- Hangs a folding tool of about 270 g on a pocket whose hem is up to 2 mm thick.
- Datum: axis of an M3 tapped hole in the tool's flat front face, z = 0 on that face, y toward the near end of the tool.
- The end face is at y = 8.1, square to the front, with two M2 tapped holes at x = -2.4 and 3.6, z = -10.35. They have only three turns of thread and can steady, not carry.
- The M3 screw's head is 9 mm across.
- The front face runs to y = -90. It is flat from x = -6.4 to 4.9, apart from a recess 0.35 mm deep between x = -4.1 and 3.2.
- The whole tool may be 32 mm thick. Other parts reach 0.9 mm behind its rear face, which lies at z = -24.8.
- Sweat, rain, daily use; 30,000 a year.

The M3 screw must carry the clip, so a flat eye sits under its head. The strip goes on over the tool's end and down to the two M2 screws, which stop it from turning. Made in one piece, it is a 0.8 mm strip of 420 stainless, cut and bent in a progressive die and hardened to 48 HRC.

Past the eye it rises 1.5 mm off the face to make room for cloth. It dips back to the face 54 mm from the screw to hold the hem, and rises again at the tip as a mouth.

The free length is 47 mm and the width 7.8 mm, less 2.1 mm at two long slots, which gives about 1.6 N per millimetre of lift. A 2 mm hem is held with a little over 3 N, at some 200 MPa, far below yield. At 2.3 mm above the face, the clip leaves the tool well under 32 mm.

CAD program (CadQuery, mm):

```python
"""Clip. The axis of the M3 hole is at x = 0, y = 91.5, and the tool's front face at z = 24.8; the axes point as in the brief."""

import math

import cadquery as cq

PIVOT_X, PIVOT_Y = 9.4, 91.5  # half the strip's width before it is trimmed, and y of the M3 hole
SHEET = 1.2
WASHER_T = 0.4
SPACER_L = 3.3
TOOL_T = 2.0
LOCK_T = 0.8
JAW_T = 7.0
Z_SHEAR = SHEET + SPACER_L + WASHER_T
Z_KNIFE = Z_SHEAR + WASHER_T
Z_HOOK = Z_KNIFE + TOOL_T + LOCK_T + WASHER_T
Z_DISCS = Z_HOOK + TOOL_T + LOCK_T + 2 * WASHER_T
Z_JAW = Z_DISCS + 2 * WASHER_T + JAW_T / 2
DEPTH = Z_JAW + JAW_T / 2 + WASHER_T + SPACER_L + SHEET
FLANGE_Y = 99.6
FLANGE_Z = (10.5, 18.4)
FLANGE_SCREWS = [(x, sum(FLANGE_Z) / 2) for x in (-2.4, 3.6)]
CLIP_T, CLIP_RISE, CLIP_X, CLIP_TAIL_X = 0.8, 1.5, (-7.6, 0.2), (-6.0, 3.2)
CLIP_BEND, CLIP_EYE, CLIP_SLOT, CLIP_SLOTS = 1.5 * CLIP_T, 4.8, (13.4, 2.1), (51.4, 68.8)
CLIP_TOP, CLIP_TIP, CLIP_PAD = FLANGE_Y + CLIP_T, 23.6, (5.9, 6.0)
CLIP_STEPS = [(CLIP_TIP, 1), (34.2, 1), (37.3, -0.13), (41.2, 1), (81.2, 1), (84.6, 0)]  # y, share of the rise
CLEAR = {2: 2.2, 3: 3.4}  # clearance holes for metric screws, ISO 273


def outline(workplane, corners):
    """Closed outline through corners (x, y) or, rounded, (x, y, radius)."""
    points = [cq.Vector(*c[:2]) for c in corners]
    for i, corner in enumerate(corners):
        point, radius = points[i], (*corner, 0)[2]
        back = (points[i - 1] - point).normalized()
        ahead = (points[(i + 1) % len(points)] - point).normalized()
        half = back.getAngle(ahead) / 2
        start = point + back * (radius / math.tan(half))
        workplane = workplane.lineTo(start.x, start.y) if i else workplane.moveTo(start.x, start.y)
        if radius:
            middle = point + (back + ahead).normalized() * (radius / math.sin(half) - radius)
            end = point + ahead * (radius / math.tan(half))
            workplane = workplane.threePointArc((middle.x, middle.y), (end.x, end.y))
    return workplane.close()


def strip(middle, thickness, bend):
    """Corners of the section of a bent strip along the corners of its middle line."""
    points = [cq.Vector(*p) for p in middle]
    normals = [cq.Vector(a.y - b.y, b.x - a.x).normalized() for a, b in zip(points, points[1:])]
    left, right = [], []
    for point, n0, n1 in zip(points, normals[:1] + normals, normals + normals[-1:]):
        shift = (n0 + n1) * (thickness / 2 / (1 + n0.dot(n1)))
        if n0 is n1:  # end of the strip
            radii = (0, 0)
        elif n0.cross(n1).z > 0:
            radii = (bend, bend + thickness)
        else:
            radii = (bend + thickness, bend)
        left.append((point.x + shift.x, point.y + shift.y, radii[0]))
        right.append((point.x - shift.x, point.y - shift.y, radii[1]))
    return left + right[::-1]


def clip_line():
    """Middle line in y and z, from the tip to the tail."""
    z, top = DEPTH + CLIP_T / 2, CLIP_TOP - CLIP_T / 2
    return [(y, z + share * CLIP_RISE) for y, share in CLIP_STEPS] + [(top, z), (top, FLANGE_SCREWS[0][1])]


def clip_corners():
    (left, right), (tail_left, tail_right) = CLIP_X, CLIP_TAIL_X
    return [(tail_left, CLIP_TOP), (tail_left, 89.8, 2), (left, 88, 2), (left, 30.6, 3), (right, CLIP_TIP, 2.1), (right, 84, 2),
            (CLIP_EYE, 89, 3), (CLIP_EYE, 93.8, 3), (tail_right, 96, 2), (tail_right, CLIP_TOP)]


def clip_pad():
    z = FLANGE_SCREWS[0][1]
    return [(CLIP_TAIL_X[0], z - CLIP_PAD[1] / 2, 1.5), (CLIP_PAD[0], z - CLIP_PAD[1] / 2, 1.5), (CLIP_PAD[0], z + CLIP_PAD[1] / 2, 1.5), (CLIP_TAIL_X[0], z + CLIP_PAD[1] / 2)]


blank = (
    outline(cq.Workplane("XY"), clip_corners())
    .pushPoints([(sum(CLIP_X) / 2, y) for y in CLIP_SLOTS])
    .slot2D(*CLIP_SLOT, 90)
    .pushPoints([(0, PIVOT_Y)])
    .circle(CLEAR[3] / 2)
    .extrude(2 * DEPTH)
)
flange = cq.Workplane("XZ", origin=(0, CLIP_TOP, 0))
pad = outline(flange, clip_pad()).extrude(CLIP_TOP - FLANGE_Y)
screws = (
    cq.Workplane("XZ", origin=(0, CLIP_TOP, 0))
    .pushPoints(FLANGE_SCREWS)
    .circle(CLEAR[2] / 2)
    .extrude(CLIP_T)
)

clip = (
    outline(cq.Workplane("YZ"), strip(clip_line(), CLIP_T, CLIP_BEND))
    .extrude(PIVOT_X, both=True)
    .intersect(blank)
    .union(pad)
    .cut(screws)
)

result = clip
```
